- What it does: caps a robot's steel mast, takes both arms, and carries the neck.
- Below, centred on the mast's axis: four 20 x 20 mm square tubes, centres 110 mm apart sideways and 76 mm fore and aft.
- Also below, between front and rear tubes: two arm blocks, 54 mm fore and aft and 20 mm wide, centred 55 mm left and right. Each has two upright M8 threads, 37 mm apart fore and aft. The arms must come off for transport.
- Above, on the axis: a neck tube, 32 mm outside and 28 mm inside, with the head's cables in it.
- Each arm pulls forward with 20 N m: half of a 10 kg tray load, plus the tray and the arm itself.
- 200 a year, for a shop that cuts and welds steel.

Twenty newton metres from each arm, taken by bolts 37 mm apart, makes 540 N up at one bolt and down at the other. The tubes, 76 mm apart, answer with 263 N. That bends the plate by 263 × 19.5 = 5,100 N mm at a bolt. Over some 50 mm of width less the 9 mm hole, a 6 mm plate has about 246 mm³, so it sees around 21 MPa. S235 takes that easily and welds to the tubes.

The outline is 136 x 102 mm. The tubes measure 130 x 96 mm over their outsides, so a 3 mm ledge is left all round for the weld.

The M8 holes are 9 mm, and the bolts go in from above, where a key reaches them. The centre hole is 28 mm, the neck's own bore, so cables rise without meeting a step. The part is flat and laser-cut, and it is powder coated with the welded mast.

The part in CadQuery (millimetres):

```python
"""Shoulder plate."""

import cadquery as cq

CLEAR = {3: 3.4, 4: 4.5, 5: 5.5, 6: 6.6, 8: 9}  # clearance holes
THICK_PLATE = 6
TOP_SIZE = (136, 102)
BLOCK_X = 55
BLOCK_BOLTS = 37
NECK_TUBE = 32
NECK_WALL = 2

corner = 4

result = (
    cq.Workplane("XY")
    .box(*TOP_SIZE, THICK_PLATE, centered=(True, True, False))
    .edges("|Z")
    .fillet(corner)
    .faces(">Z")
    .workplane(origin=(0, 0, 0))
    .hole(NECK_TUBE - 2 * NECK_WALL)
    .faces(">Z")
    .workplane(origin=(0, 0, 0))
    .rarray(2 * BLOCK_X, BLOCK_BOLTS, 2, 2)
    .hole(CLEAR[8])
)
```
